The sliding rod of a steering wheel lock ends in a two-pronged steel hook that bears on a leather or foam rim. Cover both, so that no metal touches the rim.

Datum: the rod's axis, x = 0 at the hook's weld, +x toward the lock's housing. The rod is 14 mm across and ends at x = −9. The hook is 13 mm bar; each prong's centre line runs through (0, ±34, −10.5), (32.5, ±56.5, −38.5), (38, ±54, −68) and (−7.5, ±54, −78), with bend radii of 50, 20 and 20 mm. A weld bead of about 5 mm radius surrounds the joint.

The cover also stops the rod when it is pushed in by hand: its end at x = 49.5 must meet the housing's nose, which is 23 mm across with a 16 mm mouth. Expect cabin heat, frost and damp hands. The shop can't dip-coat. We make 100,000 a year.

With no dip line, the cover is moulded straight onto the finished weldment, in soft TPE. It needs no fastening, since it wraps the hook and closes over the ends.

The wall is 1.5 mm, which makes the rod 17 mm and the prongs 16 mm across. It thickens to 2 mm over the prong tips and the rod's end, where the steel has edges. The tips are rounded by 4 mm and the rod's end by 3 mm, so nothing sharp meets the rim. Round the weld the skin follows the bead with a 3.5 mm fillet, which keeps the wall even there. Three small nubs stand 1.2 mm proud on the outer ends.

The sleeve ends square at x = 49.5 to meet the housing. Against a 16 mm mouth its 17 mm outside leaves a ring only 0.5 mm wide. That is a stop for a hand's push and has to be tested; a blow could force the soft edge into the mouth.

CAD program (FreeCAD, mm):

```python
"""Rod coat. Here x = 0 lies 60 mm nearer the housing than the brief's datum, so the hook's weld is at x = -60."""

import math

import FreeCAD as App
import Part
from FreeCAD import Vector

coat = 1.5
tube_d = 22
hook_d, hook_radii, tip_coat, tip_r = 13, (50, 20, 20), 2, 4
saddle, weld_r = 3, 5  # each hook is let onto its bar and welded all round, with a bead of 3 mm throat
drip_r, drip_h = 3, 1.2  # the nubs on the three outer ends
rod_d = 14
moving_x, moving_prong = -60, [(0, 34, saddle - (rod_d + hook_d) / 2), (32.5, 56.5, -38.5), (38, 54, -68), (-7.5, 54, -78)]
rod_from, sleeve_to = -69, -10.5
neck_to = 2


def round_x(d, start, end):
    """A round length along the bar."""
    bar = Part.makeCylinder(d / 2, end - start)
    bar.Placement = App.Placement(Vector(start, 0, 0), App.Rotation(Vector(1, 1, 1), 120))
    return bar


def hook_points(prong, beyond=0):
    """Both prongs, from tip to tip."""
    *corners, knee, tip = [Vector(moving_x + x, y, z) for x, y, z in prong]
    half = [*corners, knee, tip + (tip - knee).normalize() * beyond]
    return [Vector(p.x, -p.y, p.z) for p in half[::-1]] + half


def hook_path(points):
    """The hook's centre line, with its bends."""
    edges, start = [], points[0]
    for before, corner, after, radius in zip(points, points[1:], points[2:], hook_radii[::-1] + hook_radii):
        u, v = (before - corner).normalize(), (after - corner).normalize()
        angle = u.getAngle(v) / 2
        arc_from = corner + u * (radius / math.tan(angle))
        arc_mid = corner + (u + v).normalize() * (radius / math.sin(angle) - radius)
        arc_to = corner + v * (radius / math.tan(angle))
        edges += [Part.makeLine(start, arc_from), Part.Arc(arc_from, arc_mid, arc_to).toShape()]
        start = arc_to
    edges.append(Part.makeLine(start, points[-1]))
    return Part.Wire(edges)


def hook_bar(prong, d, beyond=0):
    points = hook_points(prong, beyond)
    profile = Part.Wire(Part.makeCircle(d / 2, points[0], points[1] - points[0]))
    bar = hook_path(points).makePipeShell([profile], True, False)
    ends = [e for f in bar.Faces if isinstance(f.Surface, Part.Plane) for e in f.Edges]
    return bar.makeFillet(tip_r, ends) if beyond else bar.makeChamfer(1, ends)


def seam(body, d):
    """The edges where a hook meets its round bar."""
    return [
        e for e in body.Edges
        if not isinstance(e.Curve, (Part.Line, Part.Circle))
        and all(abs(math.hypot(p.y, p.z) - d / 2) < 0.01 for p in e.discretize(3))
    ]


def rod_skin():
    d = rod_d + 2 * coat
    skin = round_x(d, rod_from - tip_coat, sleeve_to)
    end = min(skin.Edges, key=lambda e: e.CenterOfMass.x)
    skin = skin.makeFillet(3, [end])
    skin = skin.fuse(hook_bar(moving_prong, hook_d + 2 * coat, tip_coat))
    skin = skin.makeFillet(weld_r - coat, seam(skin, d))
    tips = hook_points(moving_prong, tip_coat + drip_h - drip_r)
    for centre in (tips[0], tips[-1], Vector(rod_from - tip_coat - drip_h + drip_r, 0, 0)):
        skin = skin.fuse(Part.makeSphere(drip_r, centre, Vector(1, 0, 0)))
    return skin


def rod_steel():
    """What a coat covers: the bar, its hook, and the bead round the saddle, which ends at the rod's chamfer."""
    steel = round_x(rod_d, moving_x - hook_d - 1, neck_to).fuse(hook_bar(moving_prong, hook_d))
    steel = steel.makeFillet(weld_r, seam(steel, rod_d))
    chamfer = Part.makeCone(rod_d / 2 - 1, rod_d / 2, 1, Vector(rod_from, 0, 0), Vector(1, 0, 0))
    return steel.cut(round_x(tube_d, rod_from - hook_d, rod_from + 1)).fuse(chamfer)


outside = rod_skin()
inside = rod_steel()

result = outside.cut(inside)
Part.show(result)
```
